A three-jaw air gripper's body is cylinder, jaw guide and mount. Heights (mm) run from the robot face. 400 a year.

- Jaws at 90°, 210°, 330°: 34.5 wide, undersides at 47.8, ends at 72 to 85. Side grooves centre on 62.5, floors 20 apart; flanks 4.8 up (30°) and 3.6 down (45°) at 10.5 from the middle.
- Piston: 90 bore, from 10 to 42.5; sealed 18 rod.
- Rod's head: three 12 wide lands, 23.95 out at 30°, 150°, 270°; works from 48 to 77.
- Base cover: 91 entry, seat at 5, M5 on 102 at 60°, 120°, 195°, 240°, 300°, 345°.
- Top plate at 77.5: M4 on 57, at the lands' angles.
- Robot: M8 from above or M10 from below, on 106, likewise; 6 mm dowels 56 out at 0°, 180°.
- Two G1/8 ports, 8 bar, each with an M5 twin in the robot face, plugged or sealed by an O-ring, 10 either side of the 90° line and 50.3 along it; 4 mm C-slot switches at 15.8°, 44.2°.
- Leads: two 10 mm channels, 57 out at 257°, 283°, each with a notch at the robot face.
- Jaw load: 3,300 N up or 126 N m.

Cylinder, guides and mount share one block, so no joint lies between the guides and the robot face. I turn it from 6061-T6 bar, mill it and hard anodise it, which gives the jaws a hard surface to slide on.

Each arm's groove is 35 wide, with two ribs 7 proud. Over 50 mm of closed jaw, 126 N m presses about 24 MPa on the flank ends. All twelve flanks and the three flats for the lands, 24 from the axis, are finished in one holding, because the jaws and the rod's head must agree.

The roof over the cylinder is 5 thick and holds the rod seal's groove. The screw seats are at 43.3, just above the cylinder's roof, so the 14 mm counterbores don't thin its wall.

The arms start at 37.5. Below them the body is a 125 round, which leaves room for fittings on a flat under the rear arm. The bore is 91 wide past the lower air slot, so the piston's seal isn't shaved on the way in.

CAD program (CadQuery, mm):

```python
"""Housing."""

import math
import cadquery as cq

BODY_D = 125
HEIGHT = 77.5
ARM_ANGLES = (90, 210, 330)
VALLEY_ANGLES = (270, 30, 150)
ARM_Z = 37.5
ARM_W = 70
ARM_TIP = 84
TIP_R = 6.5
VALLEY_R = 20
LEDGE_Z = 52.5
BLEND_R = 12
GUIDE_Z = 62.5
GROOVE_W = 35
FLOOR_Z = 47.5
RIB_GAP = 21
UPPER_FLANK = (1, 4.75, 30, 11)
LOWER_FLANK = (-1, 3.5, 45, 17)
ROOM_FLAT, ROOM_END, ROOM_R = 24, 22, 8.5
CHANNEL_SPREAD = 13
CHANNEL_ANGLES = (VALLEY_ANGLES[0] - CHANNEL_SPREAD, VALLEY_ANGLES[0] + CHANNEL_SPREAD)
CHANNEL_R = 57
CHANNEL_D = 10
MOUTH_W, MOUTH_X = 7, 14
NOTCH_W = 11.5
NOTCH_H = 9
SWITCH_ANGLE = VALLEY_ANGLES[1]
SWITCH_X, SWITCH_Y = 51.5, 13
SWITCH_D, SWITCH_MOUTH, SWITCH_DEPTH = 4.2, 3, 2.4
SWITCH_ACCESS_W = 8  # for the key of the switch's clamp screw
M4 = (4, 0.7, 3.3)
M5 = (5, 0.8, 4.2)
M10 = (10, 1.5, 8.5)
G18 = (9.73, 0.907, 8.8)  # G1/8, ISO 228
POINT_ANGLE = 140
LEAD_IN, SMALL_LEAD_IN = 0.5, 0.3
MOUNT_PCD = 106
MOUNT_CBORE_D = 14
MOUNT_SEAT_Z = 43.3
MOUNT_THREAD = 20
DOWEL_D, DOWEL_DEPTH, DOWEL_SPAN = 6, 20, 112  # H7
DOWEL_DRILL_D, DOWEL_DRILL = 5.8, 21.5
BORE_D = 90
ENTRY_D = 91  # the bore is wider past the lower air slot, whose edges would shave the piston's seal
ROD_HOLE_D = 18.4  # the rod touches only its seal: the lands on its head and the piston's band are the bearings
STROKE = 19.3
ROOF_R = 1  # between bore and roof
SEAL_LEAD, SEAL_LEAD_L = 0.5, 1.2  # tapers that seals are pushed over
X_GROOVE_W = 3
ROD_GROOVE_D, ROD_GROOVE_LAND = 22.4, 1
COVER_SEAT_Z = 5
COVER_TOP_Z = 10
COVER_RECESS_D = ENTRY_D + 2 * SEAL_LEAD
COVER_GAP = 0.2
EAR_ANGLES = (60, 120, 195, 240, 300, 345)  # clear of dowels and ports
EAR_PCD, EAR_W, EAR_TIP, EAR_R = 102, 18, 58.5, 5.5
EAR_THREAD, EAR_DRILL = 13, 16
LOWER_LAND, MIDDLE_LAND, UPPER_LAND = 1.1, 1, 1.6
BAND_GROOVE_W = 4
LOWER_STOP_H = 1.5
UPPER_STOP_H = 1
BAND_MIDDLE = LOWER_STOP_H + LOWER_LAND + BAND_GROOVE_W / 2
SEAL_MIDDLE = BAND_MIDDLE + BAND_GROOVE_W / 2 + MIDDLE_LAND + X_GROOVE_W / 2
RIM_TOP = SEAL_MIDDLE + X_GROOVE_W / 2 + UPPER_LAND
PISTON_H = RIM_TOP + UPPER_STOP_H
PISTON_Z = COVER_TOP_Z
ROOF_Z = PISTON_Z + PISTON_H + STROKE
ROD_GROOVE_Z = ROOF_Z + ROD_GROOVE_LAND
PORT_X, PORT_Z = 10, 19
PORT_FACE_Y, PORT_FACE_H = 59.5, 20  # gives each port the wide sealing face of ISO 1179-1, 17.2 across
PORT_THREAD, PORT_DRILL = 7, 11
RISER_Y = 50.3
BASE_PORT_THREAD = 8.5
BASE_RECESS_D, BASE_RECESS_DEPTH = 8, 1.1  # for an O-ring 5 x 1.5
AIR_SLOT_D, AIR_SLOT_H, AIR_SLOT_Y = 25, 2.5, 38.5
ENTRY_Z = COVER_TOP_Z - LEAD_IN + AIR_SLOT_H
AIRWAYS = ((-PORT_X, ENTRY_Z - AIR_SLOT_H, PORT_Z), (PORT_X, ROOF_Z - AIR_SLOT_H, ROOF_Z))
PLATE_PCD = 57
PLATE_CLEAR_D = 6
PLATE_THREAD, PLATE_DRILL = 10, 13


def polar(radius, angle, z=0):
    return (radius * math.cos(math.radians(angle)), radius * math.sin(math.radians(angle)), z)


def around(radius, angles, z=0):
    """Places on a circle, each with its x pointing outward."""
    return [cq.Location(polar(radius, a, z), (0, 0, a)) for a in angles]


def from_below(*points):
    """Places that are drilled upward."""
    return [cq.Location(p, (180, 0, 0)) for p in points]


def placed(tool, places):
    """Copies of a tool, one at each place."""
    return cq.Workplane().newObject([tool.val().moved(place) for place in places])


def turned(body, angle):
    return body.rotate((0, 0, 0), (0, 0, 1), angle)


def point_length(d):
    return d / 2 / math.tan(math.radians(POINT_ANGLE / 2))


def flank_z(flank, y, play=0):
    """Height of a rib's flank over the middle of the guide, at y from the groove's middle."""
    way, crest, slope, _ = flank
    a = math.radians(slope)
    return way * (crest + (y - RIB_GAP / 2) * math.tan(a) + play / math.cos(a))


def hole(d, depth):
    """A flat-bottomed hole, down from the origin."""
    return cq.Workplane().circle(d / 2).extrude(-depth)


def drilled(d, depth):
    """A blind hole with the drill's point, down from the origin."""
    return (
        cq.Workplane("XZ")
        .polyline([(0, 0), (d / 2, 0), (d / 2, -depth), (0, -depth - point_length(d))])
        .close()
        .revolve(360, (0, 0, 0), (0, 1, 0))
    )


def sunk(d):
    """A 90 degree countersink, d across."""
    return (
        cq.Workplane("XZ")
        .polyline([(0, 0), (d / 2, 0), (0, -d / 2)])
        .close()
        .revolve(360, (0, 0, 0), (0, 1, 0))
    )


def tapped(thread, length, depth, mouth=None):
    major, _, core = thread
    return drilled(core, depth).union(hole(major, length)).union(sunk(mouth or major + LEAD_IN))


def corners(prism, within):
    """A prism's upright edges within a radius."""
    return prism.edges("|Z").filter(lambda e: math.hypot(e.Center().x, e.Center().y) < within)


def arm_outline(height, with_ledges=False):
    arm = (
        cq.Workplane()
        .box(ARM_TIP, ARM_W, height, centered=(False, True, False))
        .edges("|Z and >X")
        .fillet(TIP_R)
    )
    first, second, third = [turned(arm, a) for a in ARM_ANGLES]
    outline = first.union(second).union(third)
    if with_ledges:
        outline = outline.union(cq.Workplane().circle(BODY_D / 2).extrude(height))
    return corners(outline, ARM_TIP).fillet(BLEND_R if with_ledges else VALLEY_R)


def guide_points():
    """The groove's section: across, and up from the middle of the guide."""
    wall, crest = GROOVE_W / 2, RIB_GAP / 2
    rib = [(y, flank_z(flank, y)) for flank, y in ((LOWER_FLANK, wall), (LOWER_FLANK, crest), (UPPER_FLANK, crest), (UPPER_FLANK, wall))]
    side = [(wall, FLOOR_Z - GUIDE_Z), *rib, (wall, HEIGHT - GUIDE_Z)]
    return side + [(-y, z) for y, z in reversed(side)]


def room_outline(height):
    # a triangle's corners are twice as far out as its flats
    flats = turned(cq.Workplane().polygon(3, 4 * ROOM_FLAT).extrude(height), ARM_ANGLES[0])
    ends = turned(cq.Workplane().polygon(3, 4 * ROOM_END).extrude(height), VALLEY_ANGLES[0])
    return flats.intersect(ends).edges("|Z").fillet(ROOM_R)


def cover_outline(height, gap=0):
    """The cover's flange with its ears; with a gap, the recess that takes it."""
    ear = (
        cq.Workplane(origin=(EAR_TIP - EAR_W, 0, 0))
        .box(2 * (EAR_W + gap), EAR_W + 2 * gap, height, centered=(True, True, False))
        .edges("|Z")
        .fillet(EAR_R + gap)
    )
    flange = cq.Workplane().circle(COVER_RECESS_D / 2 - COVER_GAP + gap).extrude(height)
    outline = turned(flange, EAR_ANGLES[0])
    for a in EAR_ANGLES:
        outline = outline.union(turned(ear, a))
    return corners(outline, COVER_RECESS_D / 2 + 1).fillet(EAR_R - gap)


entry, bore, rod = ENTRY_D / 2, BORE_D / 2, ROD_HOLE_D / 2
housing = (
    cq.Workplane()
    .circle(BODY_D / 2)
    .extrude(ARM_Z)
    .union(arm_outline(LEDGE_Z - ARM_Z, with_ledges=True).translate((0, 0, ARM_Z)))
    .union(arm_outline(HEIGHT - LEDGE_Z).translate((0, 0, LEDGE_Z)))
)

# Room for the rod's head, with its lead-in
housing = housing.cut(room_outline(HEIGHT - FLOOR_Z).translate((0, 0, FLOOR_Z)))
housing = (
    housing.faces(">Z")
    .edges()
    .filter(lambda e: math.hypot(e.Center().x, e.Center().y) < ARM_W / 2)
    .chamfer(LEAD_IN)
)

# Guide grooves
for a in ARM_ANGLES:
    section = cq.Plane(origin=(0, 0, GUIDE_Z), xDir=polar(1, a + 90), normal=polar(1, a))
    housing = housing.cut(cq.Workplane(section).polyline(guide_points()).close().extrude(ARM_TIP))

# Cylinder, rod hole and the rod seal's groove
cylinder = (
    cq.Workplane("XZ")
    .moveTo(0, COVER_SEAT_Z)
    .lineTo(COVER_RECESS_D / 2, COVER_SEAT_Z)
    .lineTo(entry, COVER_SEAT_Z + SEAL_LEAD_L)
    .lineTo(entry, ENTRY_Z)
    .lineTo(bore, ENTRY_Z + SEAL_LEAD_L)
    .lineTo(bore, ROOF_Z - ROOF_R)
    .tangentArcPoint((bore - ROOF_R, ROOF_Z), relative=False)
    .lineTo(rod + SMALL_LEAD_IN, ROOF_Z)
    .lineTo(rod, ROOF_Z + SMALL_LEAD_IN)
    .lineTo(rod, FLOOR_Z - LEAD_IN)
    .lineTo(rod + LEAD_IN, FLOOR_Z)
    .lineTo(0, FLOOR_Z)
    .close()
    .revolve(360, (0, 0, 0), (0, 1, 0))
)
rod_groove = cq.Workplane(origin=(0, 0, ROD_GROOVE_Z)).circle(ROD_GROOVE_D / 2).extrude(X_GROOVE_W)
housing = housing.cut(cylinder).cut(rod_groove)

# Recess and threads for the base cover
housing = housing.cut(cover_outline(COVER_SEAT_Z, COVER_GAP))
ear_places = from_below(*[polar(EAR_PCD / 2, a, COVER_SEAT_Z) for a in EAR_ANGLES])
housing = housing.cut(placed(tapped(M5, EAR_THREAD, EAR_DRILL), ear_places))

# Channels and their notches
channels = cq.Workplane().pushPoints(around(CHANNEL_R, CHANNEL_ANGLES)).circle(CHANNEL_D / 2).extrude(LEDGE_Z)
mouths = (
    cq.Workplane()
    .pushPoints([(s * MOUTH_X, -CHANNEL_R - CHANNEL_D / 2) for s in (-1, 1)])
    .rect(MOUTH_W, CHANNEL_D)
    .extrude(LEDGE_Z)
)
notches = (
    cq.Workplane()
    .pushPoints(around(CHANNEL_R + NOTCH_W / 2, CHANNEL_ANGLES))
    .slot2D(2 * NOTCH_W, NOTCH_W)
    .extrude(NOTCH_H)
)
housing = housing.cut(channels).cut(mouths).cut(notches)

# C-slots for the switches
for y in (-SWITCH_Y, SWITCH_Y):
    mouth = cq.Workplane(origin=(SWITCH_X, y, 0)).box(
        SWITCH_DEPTH, SWITCH_MOUTH, LEDGE_Z, centered=(False, True, False)
    )
    access = cq.Workplane(origin=(SWITCH_X + SWITCH_DEPTH, y, 0)).box(
        BODY_D / 2 - SWITCH_X, SWITCH_ACCESS_W, LEDGE_Z, centered=(False, True, False)
    )
    slot = (
        cq.Workplane(origin=(SWITCH_X, y, 0))
        .circle(SWITCH_D / 2)
        .extrude(LEDGE_Z)
        .union(mouth)
        .union(access)
    )
    housing = housing.cut(turned(slot, SWITCH_ANGLE))

# Mounting holes
mount_places = around(MOUNT_PCD / 2, VALLEY_ANGLES, LEDGE_Z)
housing = housing.cut(placed(hole(M10[2], LEDGE_Z), mount_places))
housing = housing.cut(placed(hole(MOUNT_CBORE_D, LEDGE_Z - MOUNT_SEAT_Z), mount_places))
mount_thread = hole(M10[0], MOUNT_THREAD).union(sunk(M10[0] + LEAD_IN))
housing = housing.cut(placed(mount_thread, from_below(*[polar(MOUNT_PCD / 2, a) for a in VALLEY_ANGLES])))
dowel = drilled(DOWEL_DRILL_D, DOWEL_DRILL).union(hole(DOWEL_D, DOWEL_DEPTH)).union(sunk(DOWEL_D + 2 * LEAD_IN))
housing = housing.cut(placed(dowel, from_below(*[(s * DOWEL_SPAN / 2, 0, 0) for s in (-1, 1)])))

# Air ports, risers and slots
housing = housing.cut(
    cq.Workplane(origin=(0, PORT_FACE_Y, PORT_Z)).box(BODY_D, BODY_D / 2, PORT_FACE_H, centered=(True, False, True))
)
for x, slot_z, riser_z in AIRWAYS:
    port = placed(tapped(G18, PORT_THREAD, PORT_DRILL), [cq.Location((x, PORT_FACE_Y, PORT_Z), (-90, 0, 0))])
    riser = (
        drilled(M5[2], riser_z)
        .union(hole(M5[0], BASE_PORT_THREAD))
        .union(hole(BASE_RECESS_D, BASE_RECESS_DEPTH))
    )
    air_slot = cq.Workplane(origin=(x, AIR_SLOT_Y, slot_z)).circle(AIR_SLOT_D / 2).extrude(AIR_SLOT_H)
    housing = housing.cut(port).cut(placed(riser, from_below((x, RISER_Y, 0)))).cut(air_slot)

# Threads for the top plate
plate_thread = tapped(M4, PLATE_THREAD, PLATE_DRILL, PLATE_CLEAR_D)
housing = housing.cut(placed(plate_thread, around(PLATE_PCD / 2, VALLEY_ANGLES, HEIGHT)))

result = housing
```
